The moving end of a cable chain needs an arm from a gantry's cross slide, one per machine (300 a year).

Origin: slide's middle, the middle of its upper side face; x along travel, y toward the rear, mm.

- Side face: y −6.5 to 6.5, with M3 threads at x 34 and 50.5. A funnel grease nipple, 5.8 across corners and 3 high, stands at (25, 3.5) and must stay usable with a pointed nozzle.
- Chain foot: sole 12.5 above the face, holes for M4 at (34, 85.5) and (34, 105.5), put on from above.
- An earth lug for an M4 screw, on bare metal.
- Behind y 52 the arm travels over screw heads that end just below the side face's level.

Chain and cables hang about 0.8 kg on it. The gantry's 24 m/s² makes that 20 N, to be borne in any direction.

Foot and chain lie at different heights, so the arm is a flat Z, 38 mm wide and 126.5 long. It is milled from 6061-T6 flat bar on both sides.

The foot is 4 mm thick. A 7.5 mm hole leaves the nipple open to the grease gun, but the riser, 4.5 mm from the nipple's middle, keeps out a nozzle more than 9 mm across near its tip. A 6 mm riser then lifts the plate, also 6 mm thick, to 12.5; its underside passes 6.5 mm above the side face, clear of the screw heads.

With 20 N at the chain's foot, the plate sees 20 × 81.5 / (38 × 6² / 6) = 7 MPa beside the riser. The foot, weakened by the nipple's hole, sees about 23 MPa. The narrow side face gives the screws a lever of only 6.5 mm, so the M3 in line with the chain's holes takes up to about 310 N.

The plate carries M4 threads for the chain and the earth lug, 8.5 turns deep, so no nuts are needed.

The part in CadQuery (millimetres):

```python
"""Y chain arm. x and y start at the brief's origin; the slide's side face lies at z = 173."""

import cadquery as cq

BRIDGE_Y = 385
SLIDE_X = 72
WIDE = 50
CARRIAGE = 110
EAR_TOP = 58
EAR_OUT = 4
EAR_SIDE_Z = 51.5
GALLERY_Z = 48
SADDLE_T = 10
BACK_T = 12
BEAM_GAP = 1  # gap under the module that the slide runs on
BEAM_Z = EAR_TOP + SADDLE_T + BEAM_GAP + WIDE
BEAM_BACK = BRIDGE_Y - BACK_T / 2
BRACKET_STUD = (19, 10)
BRACKET_PAD = 0.5
Y_CHAIN_Y = 423
Y_TRAY_TOP = 90
Y_ARM_X, Y_ARM_Y, Y_ARM_RISER, Y_ARM_SCREWS, Y_ARM_T, Y_FOOT_T = (16, 54), (-6.5, 120), (8, 14), (34, 50.5), 6, 4
Y_ARM_EARTH = (35, 45)
CLEAR = {2: 2.4, 3: 3.4, 4: 4.5, 5: 5.5}
NUT_OIL = 30
Y_CHAIN_X, Y_CHAIN_RADIUS, Y_CHAIN_END = 100, 48, 25
BOTH = (-1, 1)

PLATE_HALF = WIDE + EAR_OUT
Y_ARM_TOP = Y_TRAY_TOP + 2 * Y_CHAIN_RADIUS - BRACKET_PAD
Y_ARM_FOOT = BEAM_Z + PLATE_HALF
Y_ARM_AT = (SLIDE_X, BEAM_BACK - EAR_SIDE_Z)

screws = [(x, 0) for x in Y_ARM_SCREWS]
grease_nipple = (CARRIAGE / 2 - NUT_OIL, EAR_SIDE_Z - GALLERY_Z)
chain_studs = [
    (Y_CHAIN_X + Y_CHAIN_END - BRACKET_STUD[0] - Y_ARM_AT[0], Y_CHAIN_Y + s * BRACKET_STUD[1] - Y_ARM_AT[1])
    for s in BOTH
]

# foot, riser and top plate in one profile
arm = (
    cq.Workplane("YZ", origin=(Y_ARM_X[0], 0, 0))
    .polyline([
        (Y_ARM_Y[0], Y_ARM_FOOT),
        (Y_ARM_RISER[1], Y_ARM_FOOT),
        (Y_ARM_RISER[1], Y_ARM_TOP - Y_ARM_T),
        (Y_ARM_Y[1], Y_ARM_TOP - Y_ARM_T),
        (Y_ARM_Y[1], Y_ARM_TOP),
        (Y_ARM_RISER[0], Y_ARM_TOP),
        (Y_ARM_RISER[0], Y_ARM_FOOT + Y_FOOT_T),
        (Y_ARM_Y[0], Y_ARM_FOOT + Y_FOOT_T),
    ])
    .close()
    .extrude(Y_ARM_X[1] - Y_ARM_X[0])
)

# holes in the foot
arm = (
    arm.copyWorkplane(cq.Workplane("XY", origin=(0, 0, Y_ARM_FOOT + Y_FOOT_T)))
    .pushPoints(screws)
    .hole(CLEAR[3], Y_FOOT_T)
)
arm = (
    arm.copyWorkplane(cq.Workplane("XY", origin=(0, 0, Y_ARM_FOOT + Y_FOOT_T)))
    .pushPoints([grease_nipple])
    .hole(7.5, Y_FOOT_T)
)

# M4 holes in the top plate for the chain and the earth
arm = (
    arm.copyWorkplane(cq.Workplane("XY", origin=(0, 0, Y_ARM_TOP)))
    .pushPoints([*chain_studs, Y_ARM_EARTH])
    .hole(4, Y_ARM_T)
)

result = arm
```
